Upright for the lift of a small pump. Datum: the rail's centre line on the upright's front face, y forward, z = 0 on the foot below.

On the front:
- a rail 12 wide and 100 long, centred at z 58.5, M3 screws at z 21, 46, 71 and 96; it must be set straight without a gauge
- a 45.4 long carriage whose middle travels from z 34.5 to 79.5 and needs firm stops
- a sensor, M3 at x 26.5, z 93.5

On the back: a wire mount, M3 at x 19, z 80.5, and a nut block with M3 threads at x 18, z 14.5 and 32.5. The block's screws come from the front, where nothing may stand proud.

The foot's M4 screws rise 8 at x -14, 4 and 24, y -4. The pump weighs up to 15 N, about 85 toward -x and 45 ahead of the face. The hood leaves room to z 115. We build 1,000 a year.

The pump hangs off one face, so the upright must stay straight and hold the rail true. It is a plain plate of 6061-T6, 50 x 8 x 108.5 mm, milled and anodised.

The overhang bends the plate in its thin direction with 15 x 49 = 735 N mm. At the top that gives 735 x 108.5² / (2 x 69,000 x 2,133) = 0.03 mm, which the tips can bear. The 8 mm also leaves 2 mm of metal on either side of the M4 threads in the lower end. These are 9 mm deep for screws that enter by 8.

Two 3 mm dowels at x -7.5, 88 mm apart, touch the rail's side and set it upright. Two pressed 4 mm pins, at z 9.8 and 104.2, meet the carriage's ends and limit the stroke to 45 mm.

Rail, sensor and wire mount screw into M3 threads right through the plate. The nut block's screws are countersunk flush with the front.

The part in FreeCAD (millimetres):

```python
"""Tower. y = 0 is the face that carries the rail; x and z are the whole instrument's: the brief's datum lies at x 225, z 78.5."""

import FreeCAD as App
import Part
from FreeCAD import Vector

FLOOR = 5
SHEET = 1.5
LIFT = 45
DOWEL_D = 3
DOWEL_TIGHT = 2.98
BED_POST, BED_T = 45, 6
BED_Z = FLOOR + SHEET + BED_POST + BED_T
RAIL_H = 13
CAR_L = 45.4
PIN_D = 4
CAR_Z = BED_Z + RAIL_H
CROSS_Y = 20
TOWER_X, TOWER_T, TOWER_TOP, FOOT_T = (206, 256), 8, 187, 8
TOWER_Y = (CROSS_Y - TOWER_T / 2, CROSS_Y + TOWER_T / 2)
TOWER_SCREWS = [211, 229, 249]
LIFT_X = 225
LIFT_Z = 158
LIFT_RAIL_Z = 137
NUT_REACH = 18
NUT_SCREWS = (-9, 9)
CROSS_NUT = (243, TOWER_Y[0] - NUT_REACH, 102)
SENSOR_HOLE = 12  # from the sensing face
LIFT_SENSOR = (LIFT_X + 14.5, 172)
TOWER_TIE = (244, 159)
RAIL_SIDE = 6 + DOWEL_D / 2
TOWER_DOWELS = [(LIFT_X - RAIL_SIDE, LIFT_RAIL_Z + s * 44) for s in (-1, 1)]
LIFT_PINS = [(LIFT_X + 8.5, z) for z in (LIFT_Z + (CAR_L + PIN_D) / 2, LIFT_Z - LIFT - (CAR_L + PIN_D) / 2)]
PITCH, CLEAR = {3: 0.5, 4: 0.7}, {3: 3.4, 4: 4.5}
HEAD = {"ISO4762": {3: 5.5, 4: 7}, "ISO7380": {3: 5.7, 4: 7.6}, "ISO10642": {3: 6.72, 4: 8.96}}
Y = Vector(0, 1, 0)
Z = Vector(0, 0, 1)


def block(xs, ys, zs):
    size = [abs(b - a) for a, b in (xs, ys, zs)]
    return Part.makeBox(*size, Vector(min(xs), min(ys), min(zs)))


def bore(shape, mouths, way, d, depth):
    return shape.cut([Part.makeCylinder(d / 2, depth, Vector(*p), way) for p in mouths])


def tapped(shape, mouths, way, m, depth):
    """Blind threads, drilled three pitches deeper."""
    shape = bore(shape, mouths, way, m, depth)
    return bore(shape, mouths, way, m - PITCH[m], depth + 3 * PITCH[m])


def countersunk(shape, mouths, way, m, depth):
    shape = bore(shape, mouths, way, CLEAR[m], depth)
    head = HEAD["ISO10642"][m]
    return shape.cut([Part.makeCone(head / 2, m / 2, (head - m) / 2, Vector(*p), way) for p in mouths])


def rail_holes(length):
    count = (length - 10) // 25 + 1
    return [25 * (k - (count - 1) / 2) for k in range(count)]


LIFT_RAIL = 100
LIFT_RAIL_SCREWS = [(LIFT_X, LIFT_RAIL_Z + z) for z in rail_holes(LIFT_RAIL)]
TOWER_THREADS = ([(x, -TOWER_T / 2, CAR_Z + FOOT_T) for x in TOWER_SCREWS], Z, 4, 9)

tower = block(TOWER_X, (-TOWER_T, 0), (CAR_Z + FOOT_T, TOWER_TOP))
tower = bore(tower, [(x, 0, z) for x, z in LIFT_RAIL_SCREWS + [(LIFT_SENSOR[0] + SENSOR_HOLE, LIFT_SENSOR[1]), TOWER_TIE]], -Y, 3, TOWER_T)
tower = bore(tower, [(x, 0, z) for x, z in TOWER_DOWELS], -Y, DOWEL_TIGHT, TOWER_T)
tower = bore(tower, [(x, 0, z) for x, z in LIFT_PINS], -Y, PIN_D - 0.02, TOWER_T)
tower = countersunk(tower, [(CROSS_NUT[0], 0, CROSS_NUT[2] + z) for z in NUT_SCREWS], -Y, 3, TOWER_T)
tower = tapped(tower, *TOWER_THREADS)

result = tower.removeSplitter()
Part.show(result)
```
